This cup is the turning body of a wheel motor, 100,000 a year. Twenty magnets, 1.5 mm thick with outer faces at radius 28.4 mm, are glued inside it and need a magnetic return path. Forward from the floor's inner face, the magnets lie at 3.1–13.1 mm and a front cover rests on the rim at 21 mm. Four hooks on that cover, 5 mm wide, catch at 15.7 mm and reach radius 28.8 mm; beside each, 9.5 mm off its centre, is a 2 mm key 3.5 mm long. A shaft with an 11 mm tail and a 15 mm flange holds the floor. A rubber tyre of 59.3 mm bore stretches over the outside. A plastic rear cover, which also shuts the floor, is held by three M2.5 screws at radius 19.5 mm that must not rely on the plastic for tightness. Knocks of 100 N act 16.6 mm forward, with 24 N sideways at 36 mm radius.

The wall must carry flux and the floor the wheel's load, so one drawn cup of 1.52 mm DC01 does both. At that thickness half a magnet's flux gives about 2.1 T, near saturation. The inside radius is 28.43 mm, for a 0.03 mm bond line, and the outside is 59.9 mm across, which stretches the tyre by 0.6 mm.

Six windows lighten the floor and leave spokes 7.5 mm wide. The moment on the floor is about 2.5 N m (100 N × 16.6 mm + 24 N × 36 mm); I estimate 130 MPa against a yield of 140. The estimate is rougher than that margin, so both loads together could still bend it, and this is the first thing to test.

On three spokes, collars 1.1 mm high are drawn out and tapped. They give 2.6 mm of thread and a steel stop for the screw heads. The wall has 5.6 × 1.8 mm slots for the hooks and 2.2 mm notches for the keys, flared to 4.2 mm so that the keys find them.

The part in FreeCAD (millimetres):

```python
"""Rotor cup. z is the axle and points forward, to the rim; z = 0 lies 22.3 in front of the floor's inner face and 1.3 in front of the rim."""

import math
import FreeCAD as App
import Part
from FreeCAD import Vector

GLUE = 0.03  # bond line
TYRE_D = 72.5
STATOR_D = 53
AIR_GAP = 0.4
MAGNET_T = 1.5
MAGNET_R = STATOR_D / 2 + AIR_GAP
CUP_T, CUP_CORNER = 1.52, 3.1  # the wall is the back iron, and the floor carries the wheel
CUP_IN = MAGNET_R + MAGNET_T + GLUE
CUP_OUT = CUP_IN + CUP_T
CUP_FLOOR_Z = -22.3
CUP_BACK_Z = CUP_FLOOR_Z - CUP_T
CLAMP_R, CLAMP_THREAD, CLAMP_COLLAR = 19.5, 2.5, 1.1  # drawn collars pass through the outer cover, so its screws tighten on steel
SPOKES, SPOKE_W = 6, 7.5
CUP_WINDOW_IN, CUP_WINDOW_OUT, CUP_WINDOW_CORNER = 13, 24, 2
CATCH_W, CATCH_H, CATCH_CORNER, CATCH_Z = 5.6, 1.8, 0.4, -6.4  # slots for the inner cover's hooks
KEYWAY_W, KEYWAY_L, KEYWAY_MOUTH, KEYWAY_FLARE = 2.2, 3.7, 4.2, 1  # notches in the rim, for its keys
KEYWAY_AT = 9.5  # beside each slot, so that one slide punches both
WALL = 1.3
HOOKS = 4
OUTER_Z = -26.5
TAIL_D = 11
ORIGIN, X, Y, Z = Vector(0, 0, 0), Vector(1, 0, 0), Vector(0, 1, 0), Vector(0, 0, 1)


def polar(radius, angle):
    return radius * math.cos(math.radians(angle)), radius * math.sin(math.radians(angle))


def outline(corners, across=X):
    """An upright face through (a, b) or (a, b, corner radius); a runs along across and b is the level."""
    points = [across * corner[0] + Z * corner[1] for corner in corners]
    turns = []
    for i, corner in enumerate(corners):
        point = points[i]
        if len(corner) == 2:
            turns.append([point])
            continue
        radius = corner[2]
        back = (points[i - 1] - point).normalize()
        ahead = (points[(i + 1) % len(points)] - point).normalize()
        half = back.getAngle(ahead) / 2
        reach = radius / math.tan(half)
        middle = point + (back + ahead).normalize() * (radius / math.sin(half) - radius)
        turns.append([point + back * reach, middle, point + ahead * reach])
    edges = []
    for before, turn in zip(turns[-1:] + turns[:-1], turns):
        edges.append(Part.LineSegment(before[-1], turn[0]).toShape())
        if len(turn) == 3:
            edges.append(Part.Arc(*turn).toShape())
    return Part.Face(Part.Wire(edges))


def both_sides(half, middle=0):
    """The corners of an upright outline that is symmetric about a middle, from those of one side."""
    return [(middle + way * across, *rest) for way in (1, -1) for across, *rest in half[::way]]


def cup_section(inner, outer, top):
    """Half the cup's section; its inner and outer corners have one centre."""
    centre_r, centre_z = CUP_IN - CUP_CORNER, CUP_FLOOR_Z + CUP_CORNER
    return outline([(0, centre_z - inner + centre_r), (inner, centre_z - inner + centre_r, inner - centre_r), (inner, top),
                    (outer, top), (outer, centre_z - outer + centre_r, outer - centre_r), (0, centre_z - outer + centre_r)])


def catch_corners():
    """A hook's slot in the cup's wall: across, level and corner radius."""
    return both_sides([(CATCH_W / 2, CATCH_Z - CATCH_H, CATCH_CORNER), (CATCH_W / 2, CATCH_Z, CATCH_CORNER)])


def keyway_corners():
    """A key's flared notch in the cup's rim: across, level and corner radius."""
    return both_sides([(KEYWAY_W / 2, -WALL - KEYWAY_L, CATCH_CORNER), (KEYWAY_W / 2, -WALL - KEYWAY_FLARE, CATCH_CORNER), (KEYWAY_MOUTH / 2, -WALL), (KEYWAY_MOUTH / 2, 0)], KEYWAY_AT)


def cup_windows():
    """They save weight; the outer cover and the tyre's bead shut them."""
    base = Vector(0, 0, CUP_BACK_Z)
    ring = Part.makeCylinder(CUP_WINDOW_OUT, CUP_T, base).cut(Part.makeCylinder(CUP_WINDOW_IN, CUP_T, base))
    spoke = Part.makeBox(CUP_IN, SPOKE_W, CUP_T, Vector(0, -SPOKE_W / 2, CUP_BACK_Z))
    windows = ring.cut([spoke.rotated(ORIGIN, Z, i * 360 / SPOKES) for i in range(SPOKES)])
    return [window.makeFillet(CUP_WINDOW_CORNER, [e for e in window.Edges if e.BoundBox.ZLength > CUP_T / 2])
            for window in windows.Solids]


cup = cup_section(CUP_IN, CUP_OUT, -WALL).revolve(ORIGIN, Z, 360)
clamps = [polar(CLAMP_R, angle) for angle in (0, 120, 240)]
cup = cup.fuse([Part.makeCylinder((CLAMP_THREAD + CUP_T) / 2, CLAMP_COLLAR, Vector(x, y, CUP_BACK_Z - CLAMP_COLLAR))
                for x, y in clamps]).removeSplitter()

holes = [Part.makeCylinder(TAIL_D / 2, -OUTER_Z, Vector(0, 0, OUTER_Z))]
holes += [Part.makeCylinder(CLAMP_THREAD / 2, -OUTER_Z, Vector(x, y, OUTER_Z)) for x, y in clamps]
cup = cup.cut(holes)
cup = cup.cut(cup_windows())

slots = []
for corners in (catch_corners(), keyway_corners()):
    slot = outline(corners, Y).extrude(X * (TYRE_D / 2))
    slots += [slot.rotated(ORIGIN, Z, angle) for angle in range(0, 360, 360 // HOOKS)]
cup = cup.cut(slots)

result = cup.removeSplitter()
Part.show(result)
```
